- Closes an upper corner of a mobile robot's base and carries its signal lamps and proximity sensors, one of each in both faces.
- Datum: the sharp corner where the two outer faces would meet; heights from the floor.
- It stands on a tray at 228 mm. A plate lies above at 290.
- The tray has 4.5 mm holes 166 mm along each face and 16 behind it, reached from below only.
- The straight covers on both sides begin 177 mm from the corner.
- Lamps: openings 38 x 22, centred 131 mm from the corner at 244.
- Sensors: openings 64 x 10, centred 120 mm from the corner at 272.
- Both kinds snap behind a 3 mm panel and are 14 deep.
- People and beds brush past, so no sharp edge at the corner.
- 60 a year.

Sixty a year, with four windows and a round corner, is too few for a mould and awkward in sheet. The cover is printed upright in PETG, with supports only in the windows.

The wall is 3 mm throughout, because lamps and sensors snap behind that thickness. The outer corner has a 50 mm radius. It ends well before the sensor openings, which begin 88 mm along, so all snap-in parts sit on flat wall.

Each face is 176 mm long, which leaves a 1 mm seam to the next cover. The height of 61.5 mm leaves 0.5 mm under the plate. At the foot of each end is a tab, 20 x 24 mm and 8 high, with a 5 mm hole for an M4 heat-set insert. The screws come up from below the tray, so none shows on the faces. Between lamp and sensor 12 mm of wall remains.

The model, in CadQuery:

```python
"""Corner cover."""

import cadquery as cq

INSERT_D = 5
COVER_CORNER, COVER_WALL, COVER_REACH, COVER_TOP = 50, 3, 176, 289.5
COVER_FLANGE, COVER_TAB = 24, 8
WAIST_TOP, WAIST_TRAY = 225, 3
LAMP = dict(from_corner=131, z=244, width=38, height=22)
PROXIMITY = dict(from_corner=120, z=272, width=64, height=10)  # each looks down at the floor 390 beside the base
TRAY_TOP = WAIST_TOP + WAIST_TRAY
UPPER_SCREWS = [(-166, -16), (-16, -166)]


def window_places(item):
    """Where a lamp or sensor sits in the two walls of a corner cover."""
    along, across = -item["from_corner"], -COVER_WALL / 2
    return (along, across, item["z"]), (across, along, item["z"])


reach, wall, corner = COVER_REACH, COVER_WALL, COVER_CORNER

part = (
    cq.Workplane("XY", origin=(0, 0, TRAY_TOP))
    .moveTo(-reach, 0)
    .lineTo(-corner, 0)
    .tangentArcPoint((0, -corner), relative=False)
    .lineTo(0, -reach)
    .lineTo(-wall, -reach)
    .lineTo(-wall, -corner)
    .tangentArcPoint((-corner, -wall), relative=False)
    .lineTo(-reach, -wall)
    .close()
    .extrude(COVER_TOP - TRAY_TOP)
)

for length, width in ((20, COVER_FLANGE), (COVER_FLANGE, 20)):
    x = -reach if length == 20 else -COVER_FLANGE
    y = -reach if width == 20 else -COVER_FLANGE
    tab = cq.Workplane("XY", origin=(x, y, TRAY_TOP)).box(length, width, COVER_TAB, centered=False)
    part = part.union(tab)

for item in (LAMP, PROXIMITY):
    back, side = window_places(item)
    part = part.cut(
        cq.Workplane("XY").box(item["width"], wall, item["height"]).edges("|Y").fillet(3).translate(back)
    )
    part = part.cut(
        cq.Workplane("XY").box(wall, item["width"], item["height"]).edges("|X").fillet(3).translate(side)
    )

holes = (
    cq.Workplane("XY", origin=(0, 0, TRAY_TOP))
    .pushPoints(UPPER_SCREWS)
    .circle(INSERT_D / 2)
    .extrude(COVER_TAB)
)
part = part.cut(holes)

result = part
```
